We need one pin that serves three places in a small toy gearbox; that makes 300,000 a year.

In two places it stands still in blind holes in the two case halves, whose floors are 18.6 mm apart, and a plastic gear spins on it at up to 4,500 rpm. The smallest gear has a root diameter of 3.12 mm. It must keep at least 0.5 mm of wall around a bore with 0.1 mm of running play. The worst load is 2 N in the middle of an 8.2 mm free span.

In the third place the pin itself turns. A pinion is pushed on one end and a socket on the other, by hand. The pinion's outer face and the floor of the socket's bore are 18.0 mm apart, and the pin fills that length.

All holes will be made to suit your diameter. Dry indoor and outdoor use.

The gear's wall sets the diameter. A 3.12 mm root less two 0.5 mm walls leaves a 2.12 mm bore, and 0.1 mm of play brings the pin to 2.0 mm.

Strength is no issue in steel: 2 N × 8.2 mm / 4 = 4.1 N mm, over a section modulus of 0.785 mm³, is 5 MPa. Steel also gives the plastic gears a hard, smooth surface to run on.

The length is 18.0 mm, as the turning place asks. In the case that leaves 0.3 mm at each end, so the halves close without clamping the pin.

Both ends have a 0.2 mm chamfer, so that the pin finds its holes and doesn't shave the push fits. There is no head, groove or flat, so it can go in either way round. At 300,000 a year it is cut and formed from C10C wire on a cold header, then nickel plated against rust.

CAD program (FreeCAD, mm):

```python
"""Round shaft."""

import FreeCAD as App
import Part
from FreeCAD import Vector

SHAFT_D, SHAFT_LENGTH = 2.0, 18.0
SHAFT_CHAMFER = 0.2

length = SHAFT_LENGTH

bar = Part.makeCylinder(SHAFT_D / 2, length, Vector(0, 0, -length / 2))
bar = bar.makeChamfer(SHAFT_CHAMFER, [e for e in bar.Edges if isinstance(e.Curve, Part.Circle)])

result = bar
Part.show(result)
```
